The floor plate of a 140 kg benchtop centrifuge, 3,000 a year, stands on four feet and holds two lid latches that each pull up with 12 kN in a rotor burst. In mm from the rotor's axis (right, back), it takes M6 screws for feet (−235/385, −255/285), latches (−254/202, −250/−218), hinge posts (±182, 270/300), gas spring (−258, 240/260) and cooling unit (302/365, −238; 302/420, 290), M8 for motor mounts (±52, ±52) and guard legs (radius 246, 12 beside 35°, 145°, 215°, 325°), M4 for the electronics tray (±152, 275), earth lead (235, 240) and cable clips (115.5/147.5, 40; 258, 117.5), and from below M5 for the case (±268, ±185; 449, −265/285) and M4 for the front cover (±266, −276). It stays inside the case (−282/463, −340/317); the 100 mm motor cowl dips 4 mm into it, sways and draws air from below, fastenings sit under the tray (−134/138, 115/279), and cold pipes drip.

Feet, motor, latches and case all fasten to one flat plate, so I use 12 mm S235, laser cut, then drilled and tapped in a jig. There are no bends or welds to pull it out of flat. Powder coat protects it from the drips. The spot round the earth lead's screw is masked from the coat, so that the lead touches bare steel.

The latches' M6 x 12 bolts pass through a 4 mm foot and hold in 8 mm of the plate. That is 1.3 diameters (8 / 6), more than the one diameter usual in steel, so the latches need no nuts underneath. Each latch bolt takes 12 / 2 = 6 kN directly and more from prying by the latch's foot, so this joint is to be tested. The plate weighs about 38 kg: (741 × 635 − 288 × 185 − π × 54²) × 12 × 7.85 × 10⁻⁶.

A 108 mm hole leaves 4 mm round the cowl for its sway and lets the air in. A 288 x 185 mm opening clears the tray's fastenings by about 8 mm, and the tray rests on its rim. Case and cover screws pass up through 5.5 and 4.5 mm holes. Four 12 mm drains let the drips out.

The part in OpenSCAD (millimetres):

```openscad
// Base.

$fn = 96;

FRONT = -340;
REAR = 317;
HALF = 282;
RIGHT = 463;
JOINT = -292;
FOOT_H = 16;
BASE_T = 12;
FEET = [for (x = [-235, 385], y = [-255, 285]) [x, y]];
HOUSING_TABS = [for (x = [14 - HALF, HALF - 14], y = [-185, 185]) [x, y]];
COOLING_TABS = [for (y = [-265, 285]) [RIGHT - 14, y]];
COVER_X = [16 - HALF, HALF - 16];
COVER_TAP = 16;
COVER_HOLES = [for (x = COVER_X) [x, JOINT + COVER_TAP]];
MOTOR_INLET = 108;
DRAINS = [[265, 10], [-215, 225], [-205, -225], [240, -232]];
DRAIN_D = 12;
CLIPS = [[258, 106, 90], [104, 40, 0], [136, 40, 0]];  // x, y, angle
CLIP_SCREW = 11.5;
LEG_ANGLES = [35, 145, 215, 325];
LEG_BOLTS = [[246, -12], [246, 12]];
MOUNT_X = 52;
MOUNTS = [for (x = [-MOUNT_X, MOUNT_X], y = [-MOUNT_X, MOUNT_X]) [x, y]];
HINGE_X = 185;
HINGE_Y = 306;
UPRIGHT_Y = -21;
UPRIGHT_BOLTS = [[-3, -15], [-3, 15]];
STRUT_X = -232;
STRUT_FOOT = [250, 106];
STRUT_SCREWS = [for (y = [-10, 10]) [STRUT_X - 26, STRUT_FOOT[0] + y]];
HOOK_X = 228;
LATCH_Y = -232;
HOOK_GAP = 1;
HOOK_T = 6;
LATCH_SCREWS = [for (x = [-18, 14]) [x, -22]];  // a latch's x and z
CASSETTE_Y = 95;
CASSETTE_SCREWS = [for (x = [-152, 152]) [x, 275]];
BASE_EARTH = [235, 240];
UNIT_SCREWS = [[302, -238], [365, -238], [302, 290], [420, 290]];


module rectangle(x0, x1, y0, y1, radius) {
    offset(r = radius) offset(delta = -radius)
        translate([x0, y0]) square([x1 - x0, y1 - y0]);
}

// Round holes at a list of places.
module rounds(places, d) {
    for (p = places) translate(p) circle(d = d);
}

module base_threads() {
    // M8
    rounds(MOUNTS, 8);
    for (a = LEG_ANGLES) rotate(a) rounds(LEG_BOLTS, 8);

    // M6
    rounds(concat(FEET, UNIT_SCREWS, STRUT_SCREWS), 6);
    for (way = [-1, 1])
        translate([way * HINGE_X, HINGE_Y + UPRIGHT_Y])
            rotate(90 - 90 * way) rounds(UPRIGHT_BOLTS, 6);
    // a latch's x runs along the plate's y, its z along the plate's x
    for (x = [-HOOK_X, HOOK_X])
        translate([x - HOOK_GAP - HOOK_T / 2, LATCH_Y])
            rounds([for (p = LATCH_SCREWS) [p[1], p[0]]], 6);

    // M4
    rounds(concat(CASSETTE_SCREWS, [BASE_EARTH]), 4);
    for (c = CLIPS)
        translate([c[0], c[1]]) rotate(c[2]) rounds([[CLIP_SCREW, 0]], 4);
}

module base_holes() {
    rounds(concat(HOUSING_TABS, COOLING_TABS), 5.5);
    rounds(COVER_HOLES, 4.5);
}

module base() {
    translate([0, 0, FOOT_H]) linear_extrude(BASE_T) difference() {
        rectangle(2 - HALF, RIGHT - 2, FRONT + 22, REAR, 3);
        rectangle(-142, 146, CASSETTE_Y + 12, 292, 10);  // under the cassette
        base_threads();
        base_holes();
        rounds(DRAINS, DRAIN_D);
        circle(d = MOTOR_INLET, $fn = 192);
    }
}

base();
```
